A universal shaft with flanges up to 106 mm across leaves a headstock at right angles to its face. Design the front and top of its hinged cover; a flat back, an end wall, a hinge knuckle and, beside the knuckle, a 6 mm rib along front and top are joined to it. From the headstock's face, a fixed shroud ends at 15 mm, the last flange at 390 mm, and the rotor's support begins at 410 mm. The shroud reaches 118 mm from the shaft's axis to the front, the rear and the top. A shelf closes the cover 117 mm below the axis. The hinge runs parallel to the shaft, 108 mm in front of it and 125 mm below; its fixed boss, 50 mm across, ends at 59 mm. With the cover shut, a key must reach a screw 26.5 mm from the face, square to the shaft and 38 mm off its axis. 60 a year, swung open by hand for every rotor.

One sheet of 2 mm DC01 with two bends makes front, top and a 30 mm flange at the rear, inside which the back is spot-welded. It is laser cut, and powder coated once the welding is done.

The cover is 250 mm wide and reaches 125 mm above the axis, so it stands 7 mm proud of the shroud. It is 379 mm long, from 17 to 396 mm, which clears the shroud by 2 mm and takes in the last flange.

The front has a notch and a hole at the headstock's end. The notch, 44 mm long and 19 mm high, clears the hinge's boss. The hole, 10 mm across, lies 9.5 mm from the cover's end and 38 mm above the axis. It lets the screw's 6 mm key in square to the front, once the shaft is turned so that the screw points at it. A notch of 48 x 38 mm would be easier to find with the key, but fingers would fit through it too, and reach what turns about 75 mm behind it. Through a round hole of 10 mm a finger reaches less than 20 mm (ISO 13857).

CAD program (CadQuery, mm):

```python
"""Shaft guard.

x = 0 is its end at the headstock, 17 mm from the headstock's face; y = 0 is the shaft's axis, with the front at -y;
z = 0 is its lower edge, 117 mm below the axis. GUARD_X counts from a point 645 mm behind the headstock's face,
and the heights in AXIS_Z, GUARD_Z and KEY_HOLE count from the floor.
"""

import cadquery as cq

SHEET = 2  # all folded sheet; the inside bend radius is one thickness
AXIS_Z = 1415  # spindle and rotor above the floor
GUARD_X, GUARD_HALF, GUARD_Z = (662, 1041), 125, (1298, 1540)
KEY_HOLE, PIVOT_NOTCH = (10, 9.5, AXIS_Z + 38), (44, 19)  # in the guard's front: diameter, distance from its end, height; depth, height
GUARD_LAP = 30  # the back is spot-welded inside this flange


def window(half_width, middle, height, radius):
    """Rounded rectangle through the guard's front, centred on its end."""
    return (
        cq.Workplane("XZ", origin=(0, SHEET - GUARD_HALF, middle))
        .rect(2 * half_width, height)
        .extrude(SHEET)
        .edges("|Y")
        .fillet(radius)
    )


long, high = GUARD_X[1] - GUARD_X[0], GUARD_Z[1] - GUARD_Z[0]
inside = GUARD_HALF - SHEET

guard = (
    cq.Workplane("YZ")
    .polyline([
        (GUARD_HALF, high - GUARD_LAP),
        (GUARD_HALF, high),
        (-GUARD_HALF, high),
        (-GUARD_HALF, 0),
        (-inside, 0),
        (-inside, high - SHEET),
        (inside, high - SHEET),
        (inside, high - GUARD_LAP),
    ])
    .close()
    .extrude(long)
)
guard = guard.edges("|X").edges(">>Z[-2]").fillet(SHEET)  # inside of the bends
guard = guard.edges("|X").edges(">Z").fillet(2 * SHEET)  # outside of the bends

key_hole = (
    cq.Workplane("XZ", origin=(KEY_HOLE[1], SHEET - GUARD_HALF, KEY_HOLE[2] - GUARD_Z[0]))
    .circle(KEY_HOLE[0] / 2)
    .extrude(SHEET)
)
guard = guard.cut(key_hole)  # a key reaches the screw near the headstock, but no finger reaches the shaft
guard = guard.cut(window(PIVOT_NOTCH[0], 0, 2 * PIVOT_NOTCH[1], 3))  # clears the pivot's boss

result = guard
```
